- Lid of a robot's elbow, over a motor and a moving cable loop. It comes off for service of the belt there.
- Datum: the housing's sloping joint face, u forward from a line 2 mm ahead of its rear edge, h square to the face. In use the face rises 24.5° toward the front.
- The face is 110 mm wide and 206 mm long, and ends at u 204.
- The motor's top edge runs from u 48, h 74 to u 140, h 32. Motor and plug reach 32 mm to the side. Ahead of the motor, its plate and the belt carry on along that line to u 155, h 25; the plate stands 0.5 mm above the line and reaches 35 mm to the side. To tighten the belt, all of these slide up to 2 mm higher.
- The cable loop reaches back to u 7 and up to h 35.
- M4 threads are in the face at u 165, and on top of two posts 50 mm high at u 58, all 39 mm to each side.
- Hand knocks, indoors, 5 to 45 °C. 500 a year.

The motor lies level while the joint face slopes, so the cover is a wedge, high at the rear and thin at the front. Its top runs level about 3 mm over the motor. With the motor slid fully up to tighten the belt, 0.5 mm is left over its plate.

Four screws sit in wells 8.5 mm across. At the rear the top is 75 mm above the joint. Because the posts carry the screws up by 50 mm, those wells are only about 23 mm deep, much like the front pair, and one short M4 × 8 fits all four.

The cover is 106 mm wide at the joint, 2 mm inside the housing on each side, so a casting's tolerance never leaves the plastic standing proud there. At the rear, a wall that followed the housing 0.5 mm inside in the middle would stick out by about 0.3 mm toward the corners, where the casting has draft. So the rear wall stands 2 mm further forward at the joint: about 2.5 mm inside in the middle and 1.6 mm toward the corners. The cable loop still has about 1.8 mm. Higher up the wall runs back out, because a top corner moved forward as well would cut into the room kept for the motor's top edge when the motor is slid fully up.

It is moulded in ABS with 2.5 mm walls. Sides and wells draw square to the joint face, so the mould needs no slides. The long edges are rounded by 14 mm, which stiffens the shell.

CAD program (FreeCAD, mm):

```python
"""Elbow cover, the way up it has in use: x forward, z up, the origin on the elbow's pivot axis. The joint face's u 0 lies at x -79, z 42."""

import math
import FreeCAD as App
import Part
from FreeCAD import Vector

DRAFT = 1.2
CLEARANCE = {3: 3.4, 4: 4.5, 5: 5.5, 6: 6.6, 8: 9, 10: 11}
FOOT = 180
ELBOW_EDGE = 16
ELBOW_FRONT = 107
ELBOW_BOTTOM = 23
ELBOW_TOP = 135
ELBOW_BACK = -88
SPLIT_FROM, SPLIT_ANGLE = (-79, 42), 24.5
SLOPE_ANGLE = 43
SLOPE_SEAT = 34.5
ELBOW_COVER_HALF, COVER_WALL, ELBOW_COVER_POST = 53, 2.5, 50
COVER_SETBACK = 2  # how much further forward the rear wall stands at the joint, to clear the casting's draft
X, Y, Z = Vector(1, 0, 0), Vector(0, 1, 0), Vector(0, 0, 1)
TAPER = math.tan(math.radians(DRAFT))


def spans(circles):
    """An outline is a list of circles (x, y, r), anticlockwise, joined by tangents; r < 0 is hollow. Gives each circle's arc: the headings in and out."""
    headings = []
    for (x0, y0, r0), (x1, y1, r1) in zip(circles, [*circles[1:], circles[0]]):
        headings.append(math.atan2(y1 - y0, x1 - x0) - math.asin((r1 - r0) / math.hypot(x1 - x0, y1 - y0)))
    turns = [(b - a + math.pi / 2) % math.tau - math.pi / 2 if c[2] >= 0 else -((a - b) % math.tau)
             for a, b, c in zip([headings[-1], *headings], headings, circles)]
    return [(out - turn, out) for out, turn in zip(headings, turns)]


def on_circle(circle, heading):
    x, y, r = circle
    return x + r * math.sin(heading), y - r * math.cos(heading)


def inset(circles, by):
    """The outline moved inward."""
    return [(x, y, r - by) for x, y, r in circles]


def corners(*points):
    """The outline of a polygon whose corners (x, y, r) are rounded."""
    circles = []
    for before, (x, y, r), after in zip([points[-1], *points], points, [*points[1:], points[0]]):
        u, v = ((Vector(other[0], other[1], 0) - Vector(x, y, 0)).normalize() for other in (before, after))
        centre = Vector(x, y, 0) + (u + v).normalize() * (r / math.sin(math.acos(u.dot(v)) / 2))
        circles.append((centre.x, centre.y, math.copysign(r, v.cross(u).z)))
    return circles


def outline(circles):
    """The face that an outline encloses, in the XZ plane."""
    arcs = []
    for circle, (a, b) in zip(circles, spans(circles)):
        spots = [on_circle(circle, h) for h in (a, (a + b) / 2, b)]
        arcs.append([Vector(x, 0, z) for x, z in spots])
    rim = []
    for arc, after in zip(arcs, [*arcs[1:], arcs[0]]):
        rim.append(Part.Arc(*arc).toShape())
        rim.append(Part.LineSegment(arc[2], after[0]).toShape())
    return Part.Face(Part.Wire(rim))


def polygon(*points):
    return Part.Face(Part.makePolygon([*points, points[0]]))


def both(size):
    return -size, size


def middle(edge):
    return edge.valueAt((edge.FirstParameter + edge.LastParameter) / 2)


def is_sharp(solid, edge):
    point = middle(edge)
    normals = [face.normalAt(*face.Surface.parameter(point)) for face in solid.Faces
               if any(edge.isSame(other) for other in face.Edges)]
    return normals[0].cross(normals[-1]).Length > math.sin(math.radians(20))


# the joint's frame: x up along the joint, y across, z out of it
SPLIT = App.Placement(Vector(SPLIT_FROM[0], 0, SPLIT_FROM[1]), App.Rotation(Y, -SPLIT_ANGLE))
SPLIT_WAY = SPLIT.Rotation.multVec(Z)
SLOPE_WAY = Vector(-math.cos(math.radians(SLOPE_ANGLE)), 0, -math.sin(math.radians(SLOPE_ANGLE)))
SLOPE_UP = Y.cross(SLOPE_WAY)
COVER_POSTS, COVER_POSTS_Y = (58, 165), 39


def on_slope(out, up):
    point = SLOPE_WAY * out + SLOPE_UP * up
    return point.x, point.z


def above_split(edge):
    """How far the middle of an edge stands out of the joint."""
    return (middle(edge) - SPLIT.Base).dot(SPLIT_WAY)


ELBOW_OUTLINE = corners((ELBOW_FRONT + 40, ELBOW_BOTTOM - 0.5, 20), (ELBOW_FRONT + 40, ELBOW_TOP, 20), (ELBOW_BACK + 2, ELBOW_TOP, 28), (ELBOW_BACK - 2, 84, 130),
                        (*on_slope(SLOPE_SEAT + 2, 76), 34), (*on_slope(SLOPE_SEAT + 2, -28), 20), (36, ELBOW_BOTTOM - 0.5, 4))
COVER_OUTLINE = ELBOW_OUTLINE[:3] + [(x + COVER_SETBACK, y, r) for x, y, r in ELBOW_OUTLINE[3:]]  # the top rear corner stays clear of the motor's tail
split_holes = [(u, y) for u in COVER_POSTS for y in both(COVER_POSTS_Y)]
COVER_SCREW_LEVELS = (ELBOW_COVER_POST, ELBOW_COVER_POST, 0, 0)


def elbow_cover_body(wall=0.0):
    """The wedge over the split, or with a wall the room in it."""
    half, lean = ELBOW_COVER_HALF - wall, math.tan(math.radians(1.5))
    side = outline(inset(COVER_OUTLINE, wall + 0.5))
    wedge = side.translated(Y * (-2 * half)).extrude(Y * (4 * half))
    across = polygon(Vector(-60, half + 40 * lean, -40), Vector(-60, half - 120 * lean, 120),
                     Vector(-60, 120 * lean - half, 120), Vector(-60, -half - 40 * lean, -40))
    wedge = wedge.common(across.extrude(X * (2 * FOOT)).transformed(SPLIT.toMatrix())).Solids[0]
    rim = [e for e in wedge.Edges if abs(middle(e).y) > half - 4 and above_split(e) > -25]
    wedge = wedge.makeFillet(ELBOW_EDGE - 2 - wall, rim)

    # cut off at the joint and at the front, which leans back a little
    bottom = -1 if wall else 0
    front = (ELBOW_FRONT - SPLIT_FROM[0]) / math.cos(math.radians(SPLIT_ANGLE)) - 1 - wall
    kept = polygon(Vector(-100, -100, bottom), Vector(front - 0.1 * bottom, -100, bottom),
                   Vector(front - 0.1 * 150, -100, 150), Vector(-100, -100, 150))
    return wedge.common(kept.extrude(Y * 200).transformed(SPLIT.toMatrix())).Solids[0]


def on_split(shape, spot, level):
    """Stands a round shape on the joint, its seam towards -y."""
    shape.Placement = SPLIT * App.Placement(Vector(*spot, level), App.Rotation(Z, -90))
    return shape


def cover_wells(grown=0.0):
    """The wells that the elbow cover's screws sit in; grown by a wall, their bosses."""
    r = 8.5 / 2 + grown
    return [on_split(Part.makeCone(r, r + 40 * TAPER, 40), spot, level + (0 if grown else COVER_WALL))
            for spot, level in zip(split_holes, COVER_SCREW_LEVELS)]


def cover_screw_holes():
    return [on_split(Part.makeCylinder(CLEARANCE[4] / 2, COVER_WALL + 1), spot, level - 0.5)
            for spot, level in zip(split_holes, COVER_SCREW_LEVELS)]


def elbow_cover_room():
    room = elbow_cover_body(COVER_WALL).cut(cover_wells(0.6 * COVER_WALL)).Solids[0]
    return room.makeFillet(0.7, [e for e in room.Edges if above_split(e) > 1 and is_sharp(room, e)])


def make_elbow_cover():
    cover = elbow_cover_body().cut(elbow_cover_room())
    return cover.cut(cover_wells() + cover_screw_holes())


result = make_elbow_cover()
Part.show(result)
```
